- Piston for a double-acting air cylinder: 16 mm bore, up to 10 bar, 0.8 m/s, -20 to +60 °C.
- It screws on to an M5 rod end that stands 5 mm out of a magnet carrier. No air may pass along that thread.
- Datum: the piston's front face, which meets the carrier. A ring magnet, 15 mm across with a 10 mm bore, sits just ahead of it.
- It carries a split guide ring, 16 x 13 x 3.8 mm, and a double-acting seal, 16 x 10 x 2.5 mm.
- A fixed plug lies 14 mm behind the datum at rest; overtravel takes 1.7 mm of that.
- During assembly a tool from the rear must keep piston and rod from turning.
- Thrust 201 N. Two per slide, 6,000 a year.

To keep air off the thread, the hole is blind: 6.2 mm of M5 for a 5 mm rod end, with 2.5 mm of solid metal between the core hole and the slot in the crown.

From the front come a hub for the guide ring, 12.95 mm across and 4 mm long, then a shoulder, then the seal groove, 3 mm wide on a 10 mm floor. The magnet closes the hub's open side, so the ring slips on without being stretched. The lands are 15.7 mm across, 0.15 mm clear of the bore all round, and only ring and seal touch it.

A slot 2 mm wide and 1.2 mm deep across the crown takes a screwdriver. The length of 11.5 mm leaves 0.8 mm to the plug at full overtravel.

Aluminium 6061-T6 keeps the moving mass low. Hub, groove and thread are turned in one chucking, so they run true.

The model, in FreeCAD:

```python
"""Piston."""

import math
import FreeCAD as App
import Part
from FreeCAD import Vector

LEAD = 0.3  # chamfer at the mouth of a hole
PITCH = {2: 0.4, 2.5: 0.45, 3: 0.5, 4: 0.7, 5: 0.8, 6: 1}  # ISO 261 coarse threads
CORE_PAST = 2  # pitches of core hole past a blind thread
ROD_THREAD = 5
RING_HUB_D = 12.95
RING_HUB_L = 4
PISTON_D = 15.7
PISTON_L = 11.5
PISTON_THREAD_DEPTH = 6.2
PISTON_SLOT_W = 2
PISTON_SLOT_DEPTH = 1.2
PISTON_GROOVE_Z = 5.5
PISTON_GROOVE_D = 10
PISTON_GROOVE_W = 3


def core_d(thread):
    return round(thread - PITCH[thread], 2)


def core_depth(thread, depth):
    return round(depth + CORE_PAST * PITCH[thread], 1)


def hole(part, d, depth, lead=LEAD, angle=45):
    """A hole with a chamfered mouth, up from the origin."""
    part = part.cut(Part.makeCylinder(d / 2, depth))
    if lead:
        part = part.cut(Part.makeCone(d / 2 + lead, d / 2, lead / math.tan(math.radians(angle))))
    return part


def blind_thread(part, thread, depth, lead=LEAD):
    part = hole(part, thread, depth, lead)
    return hole(part, core_d(thread), core_depth(thread, depth), 0)


def half_section(points):
    """Half the section of a round piece, from (diameter, z) corners."""
    corners = [Vector(d / 2, 0, z) for d, z in points]
    return Part.Face(Part.makePolygon(corners + corners[:1]))


def rim(part, d, z):
    """The circular edge of that diameter at that height."""
    return [e for e in part.Edges if isinstance(e.Curve, Part.Circle)
            and abs(2 * e.Curve.Radius - d) < 1e-3 and abs(e.Curve.Center.z - z) < 1e-3]


groove = PISTON_GROOVE_Z + PISTON_GROOVE_W
section = half_section([(0, 0), (RING_HUB_D, 0), (RING_HUB_D, RING_HUB_L), (PISTON_D, RING_HUB_L), (PISTON_D, PISTON_GROOVE_Z),
                        (PISTON_GROOVE_D, PISTON_GROOVE_Z), (PISTON_GROOVE_D, groove), (PISTON_D, groove), (PISTON_D, PISTON_L), (0, PISTON_L)])
piston = section.revolve(Vector(0, 0, 0), Vector(0, 0, 1), 360)
piston = piston.makeChamfer(LEAD, rim(piston, RING_HUB_D, 0) + rim(piston, PISTON_D, PISTON_L))
piston = blind_thread(piston, ROD_THREAD, PISTON_THREAD_DEPTH)
# a screwdriver holds the rod here while its nut is tightened
slot = Part.makeBox(PISTON_SLOT_W, 2 * PISTON_D, 2 * PISTON_SLOT_DEPTH,
                    Vector(-PISTON_SLOT_W / 2, -PISTON_D, PISTON_L - PISTON_SLOT_DEPTH))
piston = piston.cut(slot)

result = piston.removeSplitter()
Part.show(result)
```
